Please design the retainer that keeps a pool cleaner's foot on its body. The body's round spigot, 61 mm across, passes down through a 64.4 mm hole in the foot's top plate, where a bush keeps it central and ends 0.1 mm short of the plate's underside. Heights are measured down from the underside of that plate.

The spigot has a groove 57.4 mm across at its bottom, from 0.1 to 3.3 mm down. Below the groove it narrows in a cone to its end at 6.5 mm. Under the plate there is free room out to 74 mm across.

The foot turns 15° each way on the spigot. If it snags while the owner hauls on the hose, the retainer carries 100 N. Owners must be able to fit and remove it with bare hands, under a wet and gritty cleaner. Chlorinated water; 60,000 a year.

Bare hands rule out a steel snap ring that needs pliers, so I mould a split ring in PP with two thumb tabs beside its gap.

It is 3 mm thick for the 3.2 mm groove, with a 57.5 mm bore and 69.6 mm outside. That puts 1.75 mm of it in the groove and 2.6 mm under the plate's edge. The ledge in the groove is about 315 mm², so 100 N presses on it with only 0.3 N/mm².

To pass the 61 mm spigot the ring opens by 3.5 mm. With a section 6 mm wide, the mean bending strain is about 3 x (1/31.8 - 1/33.5) = 0.5 %, which PP takes again and again. Opened, it measures about 73 mm across, inside the 74 mm of room. A bevel on the upper inner edge rides up the spigot's cone, so fitting is a push. The tabs hang 5 mm down, where thumbs reach them.

The model, in CadQuery:

```python
"""Foot circlip. Pushed up over the spigot's cone into its groove; two thumbs on the tabs spread it to take the foot off.
Z runs up from the pool floor; the underside of the foot's top plate is at Z = 30.5."""

import cadquery as cq

WALL = 2.5
FOOT_TOP = 33
SPIGOT_R = 30.5
SPIGOT_GROOVE = 1.8
CIRCLIP_R, CIRCLIP_T, CIRCLIP_GAP, CIRCLIP_TAB = 34.8, 3, 6, 5
CIRCLIP_Z = FOOT_TOP - WALL - 0.2 - CIRCLIP_T

bore, top = SPIGOT_R - SPIGOT_GROOVE + 0.05, CIRCLIP_Z + CIRCLIP_T

ring = (
    cq.Workplane("XZ")
    .polyline([(bore, CIRCLIP_Z), (CIRCLIP_R, CIRCLIP_Z), (CIRCLIP_R, top), (bore + 0.5, top), (bore, top - 0.7)])
    .close()
    .revolve(360, (0, 0), (0, 1))
)
gap = cq.Workplane("XY", origin=(-SPIGOT_R, 0, CIRCLIP_Z)).box(CIRCLIP_R, CIRCLIP_GAP, 3 * CIRCLIP_T)

tab = (
    cq.Workplane("XY", origin=(2.1 - CIRCLIP_R, CIRCLIP_GAP / 2 + 1.6, CIRCLIP_Z))
    .placeSketch(cq.Sketch().rect(3.2, 2.4).vertices().fillet(0.6))
    .extrude(-CIRCLIP_TAB, taper=1.5)
)

result = ring.cut(gap).union(tab).union(tab.mirror("XZ"))
```
